Solvent vapour from a wafer spin coater goes to the building's exhaust through a hose of 25.4 mm bore. Design the tail that the hose is pushed onto.
- It continues a stainless tube, 25 mm outside and 22 mm inside, which ends 20 mm inside the rear panel's outer face. The joint must be permanent and tight, as electrics are nearby.
- Tube and tail fall 2° towards the outside, so that condensate runs out.
- The rear panel is slid on over the tail, through a hole of 32.4 mm. A rubber grommet of 25.4 mm bore is then pushed over it, and sits from 3.5 mm inside the face to 2 mm outside.
- The tail may stand out by up to 50 mm, as the hose needs room to turn on the bench.
- The hose is pushed on and pulled off by hand.
- PGMEA, acetone and isopropanol are present as vapour and drops.
- One per machine, 60 machines a year.

The tail is welded to a stainless tube and carries solvent, so it is 316L as well. It is round with sharp-backed barbs, which suits turning from bar in two set-ups.

It is 55 mm long: 20 mm inside the panel and 35 mm outside. The inner part is a plain 25.4 mm cylinder, on which the grommet seals. It butts against the tube with an outer step of only 0.2 mm.

Two barbs stand 9 mm apart. Each is 26.8 mm across, so it stretches the hose by 1.4 mm, or 5.5%. They slope towards the open end and are square behind: the hose slides on easily and grips when pulled. The tip narrows to 24 mm to start it. The barbs also pass the panel's hole, with 1.9 mm to spare at the bottom, where the tail's fall brings them closest.

The bore is 21 mm. That leaves a 2.2 mm wall under the hose and 1.5 mm at the tip. The 0.5 mm step up from the tube's bore holds back a little condensate.

CAD program (build123d, mm):

```python
"""Exhaust stub."""

from build123d import *

EXHAUST_BARB = 25.4
EXHAUST_BORE = 21
STUB_IN, STUB_OUT = 20, 35  # either side of the rear panel's face
BARB_PITCH, BARB_H, BARB_LAND = 9, 0.7, 2.5


def outline(points, plane=Plane.XY):
    """A closed outline through the points; a third number rounds that corner."""
    with BuildSketch(plane) as sketch:
        Polygon(*[point[:2] for point in points], align=None)
        for x, y, radius in [point for point in points if len(point) == 3]:
            fillet(sketch.vertices().sort_by_distance((x, y, 0))[0], radius)
    return sketch.sketch


def section(points, base=0):
    """Half the section of a round piece, as radius and height; the height `base` is the piece's origin."""
    return outline([(r, z - base, *corner) for r, z, *corner in points], Plane.XZ)


barb = EXHAUST_BARB
bore = EXHAUST_BORE

r, first, second = barb / 2, STUB_OUT - BARB_PITCH, STUB_OUT - 2 * BARB_PITCH
with BuildPart() as fitting:
    revolve(section([(bore / 2, -STUB_IN), (r, -STUB_IN), (r, second), (r + BARB_H, second), (r + BARB_H, second + 0.5), (r, first - BARB_LAND), (r, first), (r + BARB_H, first),
                     (r + BARB_H, first + 0.5), (r - BARB_H, STUB_OUT), (bore / 2, STUB_OUT)]), axis=Axis.Z)

result = fitting.part
```
